Each of a drone's motors stands on a plate, which closes the top of an open metal frame at the arm's end. Measure from the motor's axis, with x outwards along the arm.

The frame's flat top runs from x = -35 to 36 and is 52 mm wide, narrowing to 24 mm at its outer end. Inside it is open over a width of 46 mm. It has M3 threads at x = -28, y = ±17 and at x = 29, y = ±13. At x = -35 the arm's collar rises 7.5 mm above the seat. Motor leads pass the outer end, so keep within x = 38.

The motor's foot has four M3 threads, 7 mm deep, on a 25 mm circle at 45° to the arm. It pulls up with 35 N and twists with 0.9 N m. Leave the middle of the foot free for the shaft's end. Thirty a year, used outdoors.

The motor pulls this plate up off the frame, so only the four frame screws hold it, and it spans the 57 mm between their inner and outer pairs. Treated as a simple beam with the pull in its middle, it sees 35 x 57 / 4 = 500 N mm. Beside the shaft hole 40 mm of width remains, so at 3 mm thickness the stress is about 8 MPa, far below what G10 bears, and the sag about 0.08 mm. Stiffness under a spinning rotor is worth more here than a gram or two.

I rout it from G10 sheet, since it is flat and needs only an outline and holes. The outline follows the frame, with 5 mm corners, and stops 0.5 mm short of the collar so that it seats flat.

The motor's screws come from below, through the frame's opening. An M3 x 8 screw leaves 5 mm of thread in the foot, which is 7 mm deep, so it cannot bottom. A 12 mm hole in the middle frees the shaft's end and stays 4.8 mm from the screw holes.

The part in CadQuery (millimetres):

```python
"""Motor plate."""

import math
import cadquery as cq

M3_CLEAR = 3.4
COLLAR_TO = -35
COLLAR_LUG = 20
FRAME_CORNERS = [(COLLAR_TO, COLLAR_LUG), (-24, 26), (20, 26), (36, 12)]
FRAME_R = 5
FRAME_SCREWS = [(x, s * y) for x, y in ((-28, 17), (29, 13)) for s in (-1, 1)]
MOTOR_PLATE_T, PLATE_SETBACK, SHAFT_ROOM = 3, 0.5, 12
MOTOR_PCD = 25


def polar(radius, degrees):
    return radius * math.cos(math.radians(degrees)), radius * math.sin(math.radians(degrees))


def both_sides(points):
    """The outline that is symmetric about x, from the points on its +y side."""
    return [(x, -y) for x, y in points] + [(x, y) for x, y in reversed(points) if y]


MOTOR_SCREWS = [polar(MOTOR_PCD / 2, a) for a in (45, 135, 225, 315)]


def frame_outline(setback=0.0):
    """The plan of the frame's top; the setback keeps the plate clear of the collar."""
    corners = [(COLLAR_TO + setback, COLLAR_LUG), *FRAME_CORNERS[1:]]
    return cq.Workplane("XY").polyline(both_sides(corners)).close()


result = (
    frame_outline(PLATE_SETBACK)
    .extrude(MOTOR_PLATE_T)
    .edges("|Z")
    .edges("not <X")
    .fillet(FRAME_R)
    .faces(">Z")
    .workplane(origin=(0, 0, 0))
    .hole(SHAFT_ROOM)
    .pushPoints(FRAME_SCREWS + MOTOR_SCREWS)
    .hole(M3_CLEAR)
)
```
